Grit from the wet trough must not get under the grinder's table. Please design the wiper that goes on each end of the saddle, over its flat way.

Heights are from the way's top, which is ground, oiled and 100 mm wide. Along its middle are open 20 mm holes over its fixing screws, 12 mm deep to the screws' heads; each wiper crosses two of them. The saddle's end face is centred on the way, 130 mm wide, and reaches from the way to 58 mm up. It has two M6 tapped holes, 90 mm apart and 47 mm up. Their screws also hold the flange of a bellows cover, which is 2 mm thick and 150 mm wide, with its top edge 56 mm up. Over the way the flange has an opening 120 mm wide and 19 mm high. The wiper goes between saddle and flange.

The saddle travels 370 mm each way at 85 mm/s, among oil, coolant and grit. We build 25 machines a year, so 50 wipers.

The wiper has to touch the way all the time and survive oil and coolant, so it is nitrile rubber. It is a flat piece, cut by laser from 4 mm sheet; fifty a year don't pay for a mould.

- **Lip:** the lower edge reaches 0.5 mm below the way's top, so the rubber is pressed on as soon as it is fitted.
- **Width:** 130 mm matches the saddle's end and passes the way by 15 mm on each side.
- **Height:** it runs up to the flange's top edge, so the flange clamps the upper 37 mm. When the wiper leads, the saddle's end backs the lip. When it trails, the lip can bend into the flange's 19 mm opening.
- **Holes:** two of 6.6 mm, 90 mm apart, let the cover's M6 screws through, so the wiper needs no screws of its own.

The corners are rounded to 2 mm.

The lip can't wipe open holes: it reaches 0.5 mm down, and the two that it crosses are 12 mm deep, so grit would gather in them and could get under the saddle. I'm therefore asking the way's designer to close them with 20 mm brass plugs, 10 mm long, two for each wiper and so four to a machine. They are pressed in once the way's screws are tight, which leaves 2 mm over the screws' heads, and are ground flush with the way's top. The lip then runs over them as over the way itself, and the wiper's shape needs no change. It relies on these plugs, so the machine mustn't run without them.

CAD program (OpenSCAD, mm):

```openscad
// Flat wiper. Y and Z are the machine's: the way's middle is at Y = 330 and its top,
// the brief's zero for heights, at Z = 660. X is the wiper's thickness.

$fn = 96;

WAY_Y = 330;
WAY_Z = [620, 660];
COVER_W = 150;
COVER_TOP = 716;
WAY_WIPER_T = 4;
CLEAR = 6.6;  // M6 clearance
WIPE = 0.5;
CORNER_R = 2;

WAY_COVER_HOLES = [for (k = [-45, 45]) [WAY_Y + k, COVER_TOP - 9]];

module wiper_profile() {
    width = COVER_W - 20;
    bottom = WAY_Z[1] - WIPE;

    difference() {
        offset(r = CORNER_R) offset(delta = -CORNER_R)
            translate([WAY_Y - width / 2, bottom])
                square([width, COVER_TOP - bottom]);
        for (p = WAY_COVER_HOLES)
            translate(p) circle(d = CLEAR);
    }
}

module wiper() {
    rotate([90, 0, 90])
        linear_extrude(height = WAY_WIPER_T)
            wiper_profile();
}

wiper();
```
